Steel bars are clamped against a fixed jaw, and the flank that touches it must not be marked. Your part is the central contact piece and can see the whole clamping force, 3.0 kN, pressed straight back into the jaw.

It sits on the front face of a steel support block, 100 mm long and 15.9 mm tall. Two 6.6 mm clearance holes come through the block from behind, at mid-height, 14 mm from each end. The contact line must lie 13.5 mm in front of this face, at mid-height, in line with the contact pieces to either side. Bars slide down along it at every pick, often with oil and scale on them. It must be replaceable from behind. Twenty a year, plus spares.

A cylinder touches the flank along a smooth line and has no edge to dig in, so the part is a length of 16 mm round. A flat milled 5.5 mm from its axis seats it on the block and puts the contact line at 5.5 + 8 = 13.5 mm.

With 3,016 N shared along 98 mm of line, contact pressure on a steel flank is about 375 MPa, low enough not to dent a normal steel bar. Sliding scale would score soft steel, so the pin is 42CrMo4, turned, milled, tapped and then hardened.

The length matches the 100 mm block. Two M6 threads enter from the flat, 72 mm apart, to meet the holes. They are drilled 10.8 mm deep at full diameter. The drill's point, which is not drawn, goes 1.5 mm further and leaves 13.5 - 10.8 - 1.5 = 1.2 mm under the contact line. The line carries only 31 N per mm, so its surface stays whole. The ends have 1 mm chamfers, so that a bar does not meet a sharp rim.

CAD program (CadQuery, mm):

```python
"""Middle pin. It runs along z, with the origin on its axis at mid-length; the flat that sits on the block is at x = -5.5, and the contact line at x = 8."""

import cadquery as cq

EDGE = 1
M6 = (6, 1)  # diameter, pitch
TAP_DRILL = {M6: 5}
MIDDLE_L = 100
PIN_D, PIN_FLAT, PIN_END, PIN_TAP, PIN_DRILL = 16, 5.5, 14, 9, 10.8  # flat from the axis; screws from the ends


def pin_screws(length, middle=0):
    return [middle - length / 2 + PIN_END, middle + length / 2 - PIN_END]


def holes(points, d, depth):
    """Plain holes from points on the flat, along +x."""
    return cq.Workplane("YZ", origin=(-PIN_FLAT, 0, 0)).pushPoints(points).circle(d / 2).extrude(depth)


length = MIDDLE_L

pin = cq.Workplane("XY").circle(PIN_D / 2).extrude(length / 2, both=True)
pin = pin.edges("%CIRCLE").chamfer(EDGE)

# the seat
seat = cq.Workplane("XY").box(PIN_D, 2 * PIN_D, 2 * length).translate((-PIN_FLAT - PIN_D / 2, 0, 0))
pin = pin.cut(seat)

screws = [(0, z) for z in pin_screws(length)]
pin = pin.cut(holes(screws, M6[0], PIN_TAP))
pin = pin.cut(holes(screws, TAP_DRILL[M6], PIN_DRILL))

result = pin
```
